Please design the bracket that holds a lidar and two satellite antennas under the plastic roof of a driverless sweeper.

It joins the front face of an upright 5 mm steel frame, whose top bar is solid from 966 to about 1,005 mm above the road over the width you need. Beyond that the bar thins to about 30 mm and turns down into two legs about 40 mm wide, 330 mm either side of the centre, which nothing braces above 850. The lidar's post has an M20 stud and a 24 mm foot; its axis is on the centre line, 87 mm ahead of that face, and its foot sits at 991. The antennas are 60 mm across and 14 mm high with M12 studs, 105 mm either side of the centre and 42 mm ahead of the face. The roof's inside is nowhere lower than 1,009 here.

Lidar and post weigh 1 kg; allow for 5 g jolts. The lidar must not nod. We build 60 a year, used outdoors.

All three units stand at one height, so a flat shelf is enough: 6 mm S235, cut by laser, tapped in a jig and powder coated after welding.

Strength hardly counts. A 5 g jolt on 1 kg is about 50 N at 87 mm, which gives 2.4 MPa across a 300 × 6 mm section. Nodding counts more. By the same load the plate itself tilts about 0.01°, and the 300 mm weld spreads the moment along the frame's top bar. But the bar and its legs are only 5 mm thick, and they carry the plate too. It weighs 1.5 kg, centred 56 mm ahead of the face, so the jolt's moment on them is 50 × 87 + 75 × 56 = 8,550 N mm; the antennas add little. On each side half of that, 4,275 N mm, twists some 140 mm of bar (35 × 5 mm) by 0.29° and bends some 120 mm of leg (40 × 5 mm) by 0.34°.

So on the 5 mm frame alone the lidar would nod about 0.65°, which the brief rules out. I therefore ask the frame's designer for a second 5 mm plate of the frame's own outline, welded to its back along all edges from 855 up. The front face, and with it this shelf, stays where it is, but the shelf mustn't go into service without that plate. At 10 mm the bar and legs are about eight times as stiff, and the nod falls to about 0.1° in all, or 17 mm at 10 m.

The thickness also lets the antennas' M12 studs screw straight into the plate, so no nuts are needed under them. The lidar's stud passes a 21 mm hole and takes a nut from below.

With its underside at 985 the plate's top lies at 991, and the antennas end at 1,005, below the roof. The front tapers to a rounded tip around the post, since nothing stands in the corners.

CAD program (FreeCAD, mm):

```python
"""Mast plate. x = 0 is the centre line, y runs to the rear with the frame's front face at y = -120, and z = 0 is the plate's underside, 985 above the road."""

import FreeCAD as App
import Part
from FreeCAD import Vector

CONE_Y = -207
MAST_T = 6
MAST_PLATE = [(-150, -120), (-150, -200, 30), (0, -262, 60), (150, -200, 30), (150, -120)]
ANTENNAS = [(-105, -162), (105, -162)]
CLEAR = {3: 3.4, 4: 4.5, 5: 5.5, 6: 6.6, 8: 9, 10: 11, 12: 13.5, 16: 16.5, 20: 21}

holes = [(CLEAR[20], [(0, CONE_Y)]), (12, ANTENNAS)]

points = [Vector(c[0], c[1], 0) for c in MAST_PLATE]
part = Part.Face(Part.makePolygon(points + points[:1])).extrude(Vector(0, 0, MAST_T))

for corner in MAST_PLATE:
    if len(corner) > 2:
        x, y, radius = corner
        middle = Vector(x, y, MAST_T / 2)
        part = part.makeFillet(radius, [e for e in part.Edges if e.CenterOfMass.isEqual(middle, 0.001)])

for diameter, places in holes:
    for x, y in places:
        part = part.cut(Part.makeCylinder(diameter / 2, MAST_T + 2, Vector(x, y, -1)))

result = part
Part.show(result)
```
